Design the front rail that closes the top of a stainless tool cabinet, between two corner posts whose faces stand 568 mm left and right of the middle. The wooden worktop lies on it and is fixed along it, pressing with up to 750 N spread over the length; the door and drawer openings begin 48 mm lower. In the middle, 24 mm below the worktop, sits a lock with a 19 mm threaded barrel, 16 mm across its flats, from which a rod runs to the back. The door's upper hinge pin, 6 mm thick, drops in from above, 550 mm left of the middle and 10 mm behind the front face, and must stand firm. A partition of 0.8 mm sheet, 137.4 mm left of the middle, supports the rail and has an 8 mm tab on its top edge, centred 10 mm behind the front. We make 2,000 a year, and the face is on show.

A channel open to the rear suits everything here: the face closes the front, the lock's rod leaves freely, and two flanges stiffen the edge. I fold it from 0.8 mm stainless 430, laser cut, 1,136 mm long and 48 mm high.

The upper flange is 42 mm deep and takes six worktop screws in 5.5 mm holes, 30 mm behind the face. The lower one is 19 mm deep. Between partition and right post the span is 705 mm: 0.66 N/mm × 705² / 8 = 41 N·m, or about 38 MPa in this section.

The hinge pin passes through 6.3 mm holes in both flanges. Held at two levels 47 mm apart, it hardly leans when the door pulls sideways.

The lock's hole has flats 16.2 mm apart, so the barrel can't turn with the key. A slot of 1.1 x 9 mm in the lower flange takes the partition's tab and fixes its place before welding.

The model, in CadQuery:

```python
"""Top rail, where it stands in the cabinet: x = 0 is the middle, the front face lies on y = -230, and the worktop rests on z = 899, measured from the ground."""

import cadquery as cq

T = 0.8
PLATE_T = 2.5
GAP = 3  # round door and drawer fronts
SIDE = 606
FRONT = -230
CASTOR_H, SILL, RAIL, UNIT = 170, 30, 48, 81
Z_FLOOR = CASTOR_H + SILL
Z_RAIL = Z_FLOOR + 8 * UNIT + GAP
Z_TOP = Z_RAIL + RAIL
POST = 38
X_POST = SIDE - POST
X_PARTITION = -137
X_WALL = X_POST - T
RAIL_TOP = 42
X_WALLS = (X_PARTITION - T / 2, X_WALL + T / 2)
KEY_SLOT = T + 0.3
RAIL_KEY = 8
Y_RAIL_KEY = FRONT + 10
TOP_SCREWS, Y_TOP_SCREWS = [200 * (i - 2.5) for i in range(6)], (-200, 180)
TOP_HOLE = 5.5
PAN = 19  # depth of the fronts
X_PIVOT = -550
Y_PIVOT = FRONT + 10
PIVOT_HOLE = 6.3
LOCK_D = 19
LOCK_FLAT = 16
Z_LOCK = Z_TOP - RAIL / 2


def lock_hole():
    return (
        cq.Workplane("XZ")
        .circle(LOCK_D / 2 + 0.1)
        .extrude(PLATE_T, both=True)
        .intersect(cq.Workplane("XY").box(LOCK_FLAT + 0.2, 4 * PLATE_T, 2 * LOCK_D))
    )


# Folded sheet, rounded inside and outside the two bends
rail = (
    cq.Workplane("YZ")
    .moveTo(FRONT + RAIL_TOP, Z_TOP)
    .lineTo(FRONT + 2 * T, Z_TOP)
    .tangentArcPoint((-2 * T, -2 * T))
    .lineTo(FRONT, Z_RAIL + 2 * T)
    .tangentArcPoint((2 * T, -2 * T))
    .lineTo(FRONT + PAN, Z_RAIL)
    .lineTo(FRONT + PAN, Z_RAIL + T)
    .lineTo(FRONT + 2 * T, Z_RAIL + T)
    .tangentArcPoint((-T, T))
    .lineTo(FRONT + T, Z_TOP - 2 * T)
    .tangentArcPoint((T, T))
    .lineTo(FRONT + RAIL_TOP, Z_TOP - T)
    .close()
    .extrude(X_POST, both=True)
)

# Lock
rail = rail.cut(lock_hole().translate((0, FRONT, Z_LOCK)))

# Top screws
rail = rail.cut(
    cq.Workplane("XY", origin=(0, 0, Z_TOP))
    .pushPoints([(x, Y_TOP_SCREWS[0]) for x in TOP_SCREWS])
    .circle(TOP_HOLE / 2)
    .extrude(PLATE_T, both=True)
)

# Door pivot, through both flanges
rail = rail.cut(
    cq.Workplane("XY", origin=(X_PIVOT, Y_PIVOT, Z_LOCK))
    .circle(PIVOT_HOLE / 2)
    .extrude(RAIL, both=True)
)

# Partition key
rail = rail.cut(
    cq.Workplane("XY", origin=(X_WALLS[0], Y_RAIL_KEY, Z_RAIL))
    .box(KEY_SLOT, RAIL_KEY + 1, 2 * PLATE_T)
)

result = rail
```
